Joins a toy robot's arm to its body, so that a child can pose it.
- Datum: centre of the shoulder joint; x outward, z up, mm.
- Body: a split spherical seat, 12 across. A 5 × 2 rubber ring presses from behind for friction. The side wall, x 5.6 to 7.6, has a 15 mm hole. The arm turns about x and tilts 12 degrees each way.
- Upper arm: an upright 6 mm spigot at x 27. Its shoulder stops at z 11.65, and an 8 mm washer closes it from below at z 6.35. A 6 × 1.5 rubber ring goes round the spigot.
- Load: 10 N at the fingertips, up to 100 from the datum.
- Both sides use the same piece: 120,000 a year.

The stem behind the wall is the critical section. With 10 N at 95 mm it carries 0.95 N m. A 6 mm stem with its small bore has a section modulus of 20.5 mm³, so the stress is 46 MPa. ABS would fail there. Acetal yields near 60 MPa, and it also slides well in the seat, so the piece is moulded in acetal.

The 12 mm ball is cored out from the back and both sides, because a solid ball would sink as it cools and turn unevenly.

A crank 5.4 mm wide rises from the stem to an eye 10.6 mm across. The eye is 5 mm high, which leaves 0.15 mm above and below. Its bore is 6.2 mm. An 8.4 mm seat at the top squeezes the rubber ring from 1.5 to 1.2 mm for friction. The piece is symmetrical front to back, so it fits either side.

The part in build123d (millimetres):

```python
"""Shoulder."""

import math
from build123d import *

DRAFT = 1
PLAY = 0.2
CORD = 1.5  # friction rings, squeezed by a fifth
BALL_D = 12
STEM_D = 6
KNUCKLE = (27, 14)
CRANK_HALF = 2.7
KNUCKLE_EYE = (6.5, 11.5)
EYE_D = 10.6
KNUCKLE_D = 6
KNUCKLE_SEAT = KNUCKLE_D + 1.6 * CORD
CORE_D = 2.6  # the ball's stem is hollow
SIDE = Plane.YZ  # sketches in y and z, extruded along +x
FACE = Plane.XZ  # sketches in x and z, extruded along -y
CUT = Mode.SUBTRACT


def lean(height, draft=DRAFT):
    return abs(height) * math.tan(math.radians(draft))


def rect(x0, x1, y0, y1, r=0):
    return [(x0, y0, r), (x1, y0, r), (x1, y1, r), (x0, y1, r)]


def outline(corners, grow=0):
    """A closed wire through corners (x, y) or (x, y, radius), offset outward by grow."""
    points = [Vector(c[0], c[1]) for c in corners]
    turn = math.copysign(1, sum(a.cross(b).Z for a, b in zip(points, points[1:] + points[:1])))
    runs = []
    for i, p in enumerate(points):
        a, b = (p - points[i - 1]).normalized(), (points[(i + 1) % len(points)] - p).normalized()
        p = p + (a + b).cross(Vector(0, 0, turn)) * (grow / (1 + a.dot(b)))
        if len(corners[i]) > 2 and corners[i][2]:
            r = max(corners[i][2] + grow * turn * math.copysign(1, a.cross(b).Z), 0.2)
            half = math.acos(a.dot(b)) / 2
            runs.append((p - a * r * math.tan(half), p + (b - a).normalized() * r * (1 / math.cos(half) - 1), p + b * r * math.tan(half)))
        else:
            runs.append((p,))
    edges = []
    for run, after in zip(runs, runs[1:] + runs[:1]):
        edges += [Edge.make_three_point_arc(*run)] if len(run) > 1 else []
        edges.append(Edge.make_line(run[-1], after[0]))
    return Wire(edges)


def lofted(sections, on=Plane.XY, ruled=True):
    """A solid through (height, wire) sections."""
    return Solid.make_loft([on.offset(h) * wire for h, wire in sections], ruled)


def pad(corners, z0, z1, draft=DRAFT, on=Plane.XY, grow=0):
    """An outline at z0, extruded to z1 and narrowing by its draft."""
    if not draft:
        return Solid.extrude(on.offset(z0) * Face(outline(corners, grow)), on.z_dir * (z1 - z0))
    return lofted([(z0, outline(corners, grow)), (z1, outline(corners, grow - lean(z1 - z0, draft)))], on)


def turned(corners, at=(0, 0), on=Plane.XY):
    """A section of (radius, height) corners, revolved."""
    return on * Pos(*at) * Solid.revolve(Plane.XZ * Face(outline(corners)), 360, Axis.Z)


def post(at, d, z0, z1, draft=0, on=Plane.XY):
    """A round post or hole, d across at z0."""
    return turned([(0, z0), (d / 2, z0), (d / 2 - lean(z1 - z0, draft), z1), (0, z1)], at, on)


def link(corners, half):
    """A bar with bevelled edges, from its side outline."""
    return lofted([(-half, outline(corners, -0.7)), (1 - half, outline(corners)), (half - 1, outline(corners)), (half, outline(corners, -0.7))], FACE)


def knuckle_bore():
    """The eye's bore and the seat of its friction ring."""
    (low, top), r, seat = KNUCKLE_EYE, (KNUCKLE_D + PLAY) / 2, KNUCKLE_SEAT / 2
    return turned([(0, low - 1), (r, low - 1), (r, top - 1.8), (seat, top - 1.8), (seat, top - 0.3), (seat + 0.15, top), (seat + 0.15, top + 2), (0, top + 2)], (KNUCKLE[0], 0))


def stem_core():
    return post((0, 0), CORE_D + 0.2, -BALL_D / 2 - 1, 13, 0.6, SIDE)


kx, (low, top), r = KNUCKLE[0], KNUCKLE_EYE, STEM_D / 2
with BuildPart() as shoulder:
    with BuildSketch(Plane.XY):
        Circle(BALL_D / 2)
        Polygon((0, 0), (11.5, 0), (11.5, r - 0.6), (10.5, r), (0, r), align=None)
        split(bisect_by=Plane.ZX)
    revolve(axis=Axis.X)
    add(link([(9, -r - 0.2), (13.5, -r - 0.2), (kx - 4.4, low - 2.2), (kx - 4.3, top - 0.1), (kx - 6.6, top - 0.1), (11.5, r + 0.2), (9, r + 0.2)], CRANK_HALF))
    add(turned([(0, low), (EYE_D / 2, low, 0.8), (EYE_D / 2, top), (0, top)], (kx, 0)))
    add(knuckle_bore(), mode=CUT)
    add([stem_core(), *(pad(rect(-1.6, 1.6, -3, 3, 1.2), way * 7, way * 2.8, 2, FACE) for way in (1, -1))], mode=CUT)  # the ball is cored out

result = shoulder.part
```
